Five piano keys of a baby toy end in thin flat feet. This part holds the feet from the front, in place and square, while a bar presses on them from behind.

Take the middle of the row, on the feet's front faces, as datum: x along the row, z toward the front. The feet are 17 mm wide, 6 mm high and 1 mm thick, at 19.9 mm pitch. Each has two 2.1 mm holes, 12 mm apart along x. The bar behind has 2.3 mm holes in line with them.

The housing offers two bosses at x = ±19.9, 5.4 mm across, ending at z = 1.6. Screws of 2.6 mm come from behind through bar and feet into them. Beyond x = 25 a circuit board passes at z = 2.8.

Each pressed key twists its foot with up to 15 N·mm about x. Indoor use, 100,000 a year.

Position matters more than strength here, so the part is a flat strip with its locating features moulded on: ABS, injection-moulded, 96.6 mm long to cover all five feet and 6 mm wide like them. At 2.4 mm thick it clears the circuit board by 0.4 mm.

Ten pegs of 2 mm, two to a foot, stop each key from turning in its clamp. They are 3 mm long: 1 mm through the foot and 2 mm into the bar. Their tips are chamfered 0.4 mm so that the feet drop on easily.

The strip seats 0.8 mm deep over the two bosses. One seat is round, 5.5 mm across, and fixes the position. The other is 0.6 mm longer along the row, so moulding shrinkage cannot jam it. A 5.5 mm seat would leave only 0.25 mm of wall in a 6 mm strip, so the strip widens to 8 mm there.

The part in build123d (millimetres):

```python
"""Key rail."""

import math
from build123d import *

WALL = 2
CAP_WALL = 1.5
DRAFT = 1
FINE = 0.6
GAP = 0.3
CLEAR_D = 3
BOSS_D = 5.4
KEY_PITCH = 19.9
TAIL_T = 1
KEY_FOOT_W, RAIL_W, RAIL_T, RAIL_SEAT = 17, 6, 2.4, 0.8  # the rail is seated so deep on its two bosses
KEY_PEG_X, KEY_PEG_D, PEG_PLAY = 6, 2, 0.05  # two pegs hold each foot square
KEY_X = [k * KEY_PITCH for k in range(-2, 3)]


def tan(degrees):
    return math.tan(math.radians(degrees))


def oblong(length, width, radius=0, at=(0, 0), angle=0):
    """A rectangle; with half its width as the radius, a slot."""
    with BuildSketch() as sketch:
        with Locations(at):
            if radius >= width / 2:
                SlotOverall(length, width, rotation=angle)
            elif radius:
                RectangleRounded(length, width, radius, rotation=angle)
            else:
                Rectangle(length, width, rotation=angle)
    return sketch.face()


def disc(x, y, r):
    return Face(Wire.make_circle(r, Plane((x, y, 0))))


def grown(face, by):
    return Face(face.outer_wire().offset_2d(by, Kind.INTERSECTION)) if by else face


def tapered(face, z0, z1, draft=FINE, grow=0):
    """The outline, grown by grow, from z0 to z1. It narrows toward z1 by the draft, or widens if that is negative."""
    if draft < 0:
        return tapered(face, z1, z0, -draft, grow - abs(z1 - z0) * tan(draft))
    start = Pos(Z=z0) * grown(face, grow)
    with BuildPart() as prism:
        extrude(start if start.normal_at().Z * (z1 - z0) > 0 else -start, abs(z1 - z0), taper=draft)
    return prism.part


def post(d, z0, z1, draft=FINE, at=(0, 0)):
    """A round post or pin of diameter d at z0. It narrows toward z1 by the draft, or widens if that is negative."""
    base, length = Plane((*at, z0), x_dir=(0, 1, 0), z_dir=(0, 0, z1 - z0)), abs(z1 - z0)
    return Solid.make_cone(d / 2, d / 2 - length * tan(draft), length, base) if draft else Solid.make_cylinder(d / 2, length, base)


KEY_PEGS = [(x + side * KEY_PEG_X, 0) for x in KEY_X for side in (-1, 1)]


def rail_seats(grow=0):
    """The rail's seats on its bosses: a round one, and one with play along the rail."""
    d = BOSS_D + 2 * (PEG_PLAY + grow)
    shapes = [disc(KEY_X[1], 0, d / 2), oblong(d + 2 * GAP, d, d, (KEY_X[3], 0))]
    return [tapered(shape, RAIL_T - RAIL_SEAT - grow, RAIL_T + 1, -DRAFT) for shape in shapes]


with BuildPart() as rail:
    with BuildSketch():
        RectangleRounded(4 * KEY_PITCH + KEY_FOOT_W, RAIL_W, 1)
        with Locations(*[(x, 0) for x in KEY_X[1::2]]):
            RectangleRounded(BOSS_D + 2 * CAP_WALL, RAIL_W + WALL, 1.5)
            Circle(CLEAR_D / 2, mode=Mode.SUBTRACT)
    extrude(amount=RAIL_T)
    add([post(KEY_PEG_D, 0, -TAIL_T - WALL, FINE, p) for p in KEY_PEGS])  # through the keys' feet into the bar
    chamfer(rail.edges().group_by(Axis.Z)[0], 0.4)
    add(rail_seats(), mode=Mode.SUBTRACT)

result = rail.part
```
